- When the lid of a vacuum chamber is taken off, it is set down on the bench. Four of these keep its drip needles clear and leave room for a hand below.
- Measured from the lid's underside: needle tips hang 16.3 mm down and must stay at least 50 mm off the bench.
- The lid offers a blind hole in each corner: 7.2 mm diameter for the first 9 mm, then an M5 thread to 22.4 mm deep.
- With the lid in place, the leg hangs free beside the glass. The next thing below is about 142 mm down.
- Load: the lid weighs 6 N. The worst case is all of it dragged sideways on one foot.
- Splashes of solvents and 70% ethanol.
- 4,000 a year.

At least 66.3 mm is needed below the lid. I take 85, which leaves 68.7 mm under the needles for fingers.

The side drag decides the joint. If a bare M5 thread took it, 6 N x 94 mm at a 3.96 mm root would give 93 MPa, more than acetal bears. So the full 7 mm rod runs 9 mm into the hole. After 0.1 mm of play, the hole's wall takes the side load. The rod itself then sees 6 x 85 / 33.7 = 15 MPa at the lid's underside.

Ground acetal rod is stiff, stands the splashes and needs turning only at its ends. The M5 stud ends 21.2 mm above the lid's underside, short of the tapped depth, so the rod's shoulder seats first. A 1.6 mm relief at the shoulder lets the thread run out. Both ends have 0.5 mm chamfers.

The model, in build123d:

```python
"""Leg."""

from build123d import *

EDGE = 0.5  # chamfer on turned and moulded ends
RELIEF_W = 1.6  # groove at the end of a turned thread
LEG_D = 7
LEG_L = 85
LEG_THREAD = 5
LEG_PITCH = 0.8
LEG_STUD = 21.2
SOCKET_H = 9
UP, DOWN = (Align.CENTER, Align.CENTER, Align.MIN), (Align.CENTER, Align.CENTER, Align.MAX)


def section(*points):
    """Half section of a round piece, from (diameter, z) points."""
    with BuildSketch(Plane.XZ) as half:
        with BuildLine():
            Polyline([(d / 2, z) for d, z in points], close=True)
        make_face()
    return half.sketch.face()


def groove(d, z, width=RELIEF_W):
    """What a grooving tool takes, down to diameter d, from z upward."""
    return section((d, z), (2 * d, z), (2 * d, z + width), (d, z + width))


def root(d, pitch):
    return d - 1.3 * pitch


with BuildPart() as leg:
    with Locations((0, 0, SOCKET_H)):
        Cylinder(LEG_D / 2, LEG_L + SOCKET_H, align=DOWN)
    Cylinder(LEG_THREAD / 2, LEG_STUD, align=UP)
    ends = leg.edges().group_by(Axis.Z)
    chamfer(ends[0] + ends[-1], EDGE)
    revolve(groove(root(LEG_THREAD, LEG_PITCH), SOCKET_H), Axis.Z, mode=Mode.SUBTRACT)

result = leg.part
```
